Needed: the rear end piece of a motor, 20,000 a year. It fixes the rotor endwise and carries an encoder. Depths run rearward from the stator's rear face; positions are from the axis, seen from the front, with y toward the cables.

- Stator: bore 50, true to the bearing within 0.025; outline a cross 86 over lands 59 wide.
- Bearing 35 x 11, from 3.1 to 14.1, inner ring 21.4 across. Load up to 315 N rearward, 175 N forward, 95 N sideways. A press sleeve must reach the inner ring from behind.
- M3 tie screws at (24.4, 38.5) and every 90 degrees, ending at 9.3. M4 cover screws on the same axes from behind, ending at 12.7; cover rim at 19, 78.4 across inside, with a gasket under it.
- Encoder board: underside at 22; M3 screws at radius 30, angles 30, 150 and 270; 3 mm dowels at 210 and 330.
- Cable hood: seat at y = 42.3, M3 screws at x = ±18.8, depth 8. Two finished leads with plugs are laid in from above.
- Windings, their board and its pins fill an octagon 79 across flats with a 52.8 bore, and reach 10.5; above y = 28.6 a connector 15.7 wide reaches 13.5, and above y = 33.9 its latch reaches 16.1.

Bosses, a bearing hub and a hollow for the windings in one piece, at this volume, point to die casting in A380. Only fits, seats and threads are machined.

The hub ends in a 49.98 mm spigot for the stator bore, cut in one chucking with the 35.01 mm pocket. The pocket's floor takes the rearward 315 N on the outer ring. A 37 mm groove in front of the bearing takes a circlip for the forward pull, with a 3 mm land ahead of it. The 24 mm hole behind lets the sleeve reach the inner ring. Twelve cored holes lighten the hub's 7.5 mm wall.

A notch 26.4 mm wide is open to the top, front and back, so plugs pass without threading. Three screw bosses and two dowel bosses are milled together to one height, 4 mm above the rear face. Each corner hole serves both screws: M3 from the front, M4 from the rear. Collars 1 mm high round the M4 threads stop the cover on metal.

CAD program (CadQuery, mm):

```python
"""Rear bell.

The motor's axis is z, with the front toward +z. The stator's rear face is at z = -100, so that a depth of 10 in the brief is z = -110; x and y are the brief's.
"""

import math
import cadquery as cq

FRAME = 86
LAND = 59
LAND_R = 3.5
RELIEF_R = 5
TIE_AT = (24.4, 38.5)  # one tie screw; the others follow every 90 degrees
OUTER_DRAFT = 1.3
INNER_DRAFT = 2.5
STOCK = 0.5  # left on cast faces that are machined
STACK_FRONT = -17.5
BODY_REAR = -118
SHEET = 0.5
STATOR_SHEETS = 165
STACK = STATOR_SHEETS * SHEET  # the stator's length, true within half a sheet
STACK_REAR = STACK_FRONT - STACK
BORE = 50
REAR_BEARING = (15, 35, 11, 21.4)  # 6202
REAR_POCKET = REAR_BEARING[1] + 0.01  # H7
SPIGOT_IN = 1.5  # how far each bell's hub enters the stator
REAR_HUB_END = STACK_REAR + SPIGOT_IN
BORE_GROOVE = (37, 1.6, 3)  # DIN 472 for a 35 bore: diameter, width, and the land before it
REAR_BEARING_Z = REAR_HUB_END - BORE_GROOVE[2] - BORE_GROOVE[1] - REAR_BEARING[2]
REAR_POCKET_FLOOR = REAR_BEARING_Z
CHAMFER = 0.5
SEAT_LEAD = 0.3
CORE_END = REAR_BEARING_Z + REAR_BEARING[2]
ROOM = 40.3  # from the axis to the octagon's sides
ROOM_R = 3
CAST_R = 1.2
ROOT_R = 0.5  # at the foot of rings, bosses and steps
HUB_D = 51
SPIGOT_D = BORE - 0.02
SPIGOT_L = 1.8
SPIGOT_CLEAR = 60  # the tool's room round the spigot
REAR_FLOOR = -114.5
POCKET_SHOULDER = 4  # carries the outer ring alone
POCKET_RELIEF = 0.8
LIGHTENING_D = 5
TAIL_HOLE = 24  # admits the press's sleeve under the inner ring, and pliers for the shaft's circlip behind it
HUB_CORES = (12, 21.6, 3.4, 11)  # count, radius, diameter and depth of the holes that lighten the rear hub
COVER_PILOT = (74, 78, 2.2)  # inside, outside, height
BELL_EDGE_R = 0.6
GASKET_FITTED = 1
STOP_D = 6  # collars on which the cover screws clamp, metal to metal
COVER_RIM = BODY_REAR - GASKET_FITTED
COVER_THREAD_DEPTH = 8
BOSS_CIRCLE = 30  # radius
BOSS_ANGLE = 30
BOSS_D = 6.5
BOSS_H = 4
DOWEL = (3, 8)
DOWEL_TIGHT = 0.02
HOOD_SEAT = 42.3  # from the axis
HOOD = (29, 20, 17.6)  # wide, long, high
HOOD_Z = BODY_REAR + HOOD[1] / 2
HOOD_SEAT_W = 46
EAR_X = 18.8
EAR_THREAD_DEPTH = 8
NOTCH_SPAN = 26.4  # of the cable notch
NOTCH_FLOOR = 28  # from the axis


def lean(height, draft):
    """How far a wall with this draft moves over its height."""
    return abs(height) * math.tan(math.radians(draft))


def polar(radius, angle):
    return radius * math.cos(math.radians(angle)), radius * math.sin(math.radians(angle))


def turned(point, angle):
    return polar(math.hypot(*point), math.degrees(math.atan2(point[1], point[0])) + angle)


TIES = [turned(TIE_AT, 90 * k) for k in range(4)]
LIGHTENINGS = [(x, -y) for x, y in TIES]
BOSSES = [polar(BOSS_CIRCLE, BOSS_ANGLE + 120 * k) for k in range(3)]
DOWELS = [polar(BOSS_CIRCLE, angle) for angle in (-BOSS_ANGLE, 180 + BOSS_ANGLE)]


def body_section():
    """The cross-shaped section, with corners relieved for the mounting bolts."""
    within = FRAME / 2 - 1
    return (
        cq.Sketch()
        .rect(FRAME, LAND)
        .rect(LAND, FRAME)
        .clean()
        .vertices(cq.selectors.BoxSelector((-within, -within, -1), (within, within, 1)))
        .fillet(RELIEF_R)
        .reset()
        .vertices(">X or <X or >Y or <Y")
        .fillet(LAND_R)
        .reset()
    )


def octagon(apothem, radius):
    """Two crossed squares leave the octagon between them."""
    side = 2 * apothem
    return cq.Sketch().rect(side, side).rect(side, side, angle=45, mode="i").vertices().fillet(radius).reset()


def drafted(outline, z, depth, draft):
    """The outline at z, extruded down by the depth, and narrowing by the draft."""
    return cq.Workplane("XY").placeSketch(outline).extrude(depth, taper=draft).mirror("XY").translate((0, 0, z))


def spun(profile):
    """A solid of revolution from (diameter, z) points."""
    return cq.Workplane("XZ").polyline([(d / 2, z) for d, z in profile]).close().revolve(360, (0, 0), (0, 1))


def taper_pin(d, z, length, draft=INNER_DRAFT):
    """A cone that is d across at z and narrows over the signed length."""
    return spun([(0, z), (d, z), (d - 2 * lean(length, draft), z + length), (0, z + length)])


def tapped(d, pitch, z, depth):
    """A blind tapped hole up from z, with the tap drill's run-out and point."""
    drill, bottom = d - pitch, z + depth + 2 * pitch
    return spun([(0, z), (d, z), (d, z + depth), (drill, z + depth), (drill, bottom), (0, bottom + lean(drill / 2, 20))])


def repeated(solid, points):
    """Copies of the solid, moved to the points."""
    return cq.Workplane("XY").pushPoints(points).eachpoint(lambda loc: solid.val().moved(loc))


def bell_room(joint, floor):
    """The octagonal room for the end turns, round the bearing hub."""
    mouth, hub_end = joint + STOCK, joint + SPIGOT_IN
    return (
        drafted(octagon(ROOM, ROOM_R), mouth, mouth - floor, INNER_DRAFT)
        .cut(taper_pin(HUB_D, hub_end, floor - hub_end, -INNER_DRAFT))
        .faces("<Z")
        .edges()
        .fillet(CAST_R)
    )


def pocket_core(d, hub_end, floor, hole, through):
    """The cored bearing pocket and shaft hole, with stock for boring."""
    mouth, stop, hole = d - 2 * STOCK, floor + STOCK, hole - 2 * STOCK
    foot, relief, bottom = mouth - 2 * lean(stop - hub_end, INNER_DRAFT), d - 2 * POCKET_SHOULDER, floor - POCKET_RELIEF
    return spun([(0, hub_end), (mouth, hub_end), (foot, stop + CAST_R), (foot - 2 * CAST_R, stop), (relief, stop), (relief - 2 * CAST_R, bottom),
                 (hole, bottom), (hole - 2 * lean(through - bottom, 4), through), (0, through)])


def pocket_cut(d, hub_end, floor, hole, through):
    """The bearing pocket as bored, with a lead-in, and the shaft hole."""
    return spun([(0, hub_end), (d + 2 * CHAMFER, hub_end), (d, hub_end - CHAMFER), (d, floor), (hole, floor), (hole, through), (0, through)])


def spigot_cut(joint):
    """What the lathe takes from the bell's joint face and spigot."""
    end, root = joint + SPIGOT_IN, joint - (SPIGOT_L - SPIGOT_IN)
    return spun([(0, end), (SPIGOT_D - 2 * CHAMFER, end), (SPIGOT_D, end - CHAMFER), (SPIGOT_D, root), (SPIGOT_CLEAR, root),
                 (SPIGOT_CLEAR, joint), (2 * FRAME, joint), (2 * FRAME, end + 1), (0, end + 1)])


def rear_bell_cores():
    """What the moving die half forms inside the rear bell."""
    mouth = STACK_REAR + STOCK
    count, radius, core_d, core_depth = HUB_CORES
    hub_cores = [polar(radius, 360 / count * k) for k in range(count)]
    return (
        bell_room(STACK_REAR, REAR_FLOOR)
        .union(pocket_core(REAR_POCKET, REAR_HUB_END, REAR_POCKET_FLOOR, TAIL_HOLE, BODY_REAR))
        .union(repeated(taper_pin(LIGHTENING_D, mouth, REAR_FLOOR - mouth, 3), LIGHTENINGS))
        .union(repeated(taper_pin(core_d, REAR_HUB_END, -core_depth, 3), hub_cores))
    )


def cable_notch():
    """Open to the top, the stack and the encoder, so that both leads are laid in with their plugs on."""
    mouth = STACK_REAR + STOCK
    outline = (
        cq.Sketch()
        .push([(0, NOTCH_FLOOR + NOTCH_SPAN / 2)])
        .rect(NOTCH_SPAN, NOTCH_SPAN)
        .reset()
        .vertices()
        .fillet(ROOM_R)
        .reset()
    )
    return drafted(outline, mouth, mouth - BODY_REAR + COVER_PILOT[2], INNER_DRAFT)


def rear_bell_casting():
    inside, outside, height = COVER_PILOT
    slope = 2 * lean(height, 5)
    mouth = STACK_REAR + STOCK
    return (
        drafted(body_section(), mouth, mouth - BODY_REAR, OUTER_DRAFT)
        .faces("<Z")
        .edges()
        .fillet(BELL_EDGE_R)
        .union(taper_pin(HUB_D, REAR_HUB_END, -SPIGOT_L, -INNER_DRAFT))
        .union(spun([(inside, BODY_REAR), (outside, BODY_REAR), (outside - slope, BODY_REAR - height), (inside + slope, BODY_REAR - height)]))
        .union(repeated(taper_pin(BOSS_D, BODY_REAR, -BOSS_H - STOCK), BOSSES + DOWELS))
        .union(repeated(taper_pin(STOP_D, BODY_REAR, -GASKET_FITTED), TIES))
        .edges()
        .filter(lambda edge: abs(edge.Center().z - BODY_REAR) < 0.01 and edge.IsClosed())
        .fillet(ROOT_R)
        .cut(rear_bell_cores())
        .cut(cable_notch())
    )


boss_top = BODY_REAR - BOSS_H
joint_face = cq.Workplane("XY", origin=(0, 0, STACK_REAR))
boss_face = cq.Workplane(cq.Plane((0, 0, boss_top), (1, 0, 0), (0, 0, -1)))  # its y is the bell's -y
hood_face = cq.Workplane(cq.Plane((0, HOOD_SEAT, HOOD_Z), (1, 0, 0), (0, 1, 0)))

bell = (
    rear_bell_casting()
    .cut(spigot_cut(STACK_REAR))
    .cut(pocket_cut(REAR_POCKET, REAR_HUB_END, REAR_POCKET_FLOOR, TAIL_HOLE, BODY_REAR))
    .cut(cq.Workplane("XY", origin=(0, 0, CORE_END)).circle(BORE_GROOVE[0] / 2).extrude(BORE_GROOVE[1]))
    .cut(cq.Workplane("XY", origin=(0, 0, boss_top)).rect(FRAME, FRAME).extrude(-1))
)
bell = bell.copyWorkplane(joint_face).pushPoints(BOSSES).hole(3)
bell = (
    bell.copyWorkplane(boss_face)
    .pushPoints([(x, -y) for x, y in DOWELS])
    .cskHole(DOWEL[0] - DOWEL_TIGHT, DOWEL[0] + 2 * SEAT_LEAD, 90)
)
# Each corner hole takes an M3 tie screw from the front and an M4 cover screw from the rear.
bell = bell.copyWorkplane(joint_face).pushPoints(TIES).hole(3)
bell = bell.cut(repeated(tapped(4, 0.7, COVER_RIM, COVER_THREAD_DEPTH), TIES))
bell = bell.cut(cq.Workplane("XY").box(HOOD_SEAT_W, 2, 2 * HOOD[1]).translate((0, HOOD_SEAT + 1, HOOD_Z)))
bell = bell.copyWorkplane(hood_face).pushPoints([(-EAR_X, 0), (EAR_X, 0)]).hole(3, EAR_THREAD_DEPTH)

result = bell
```
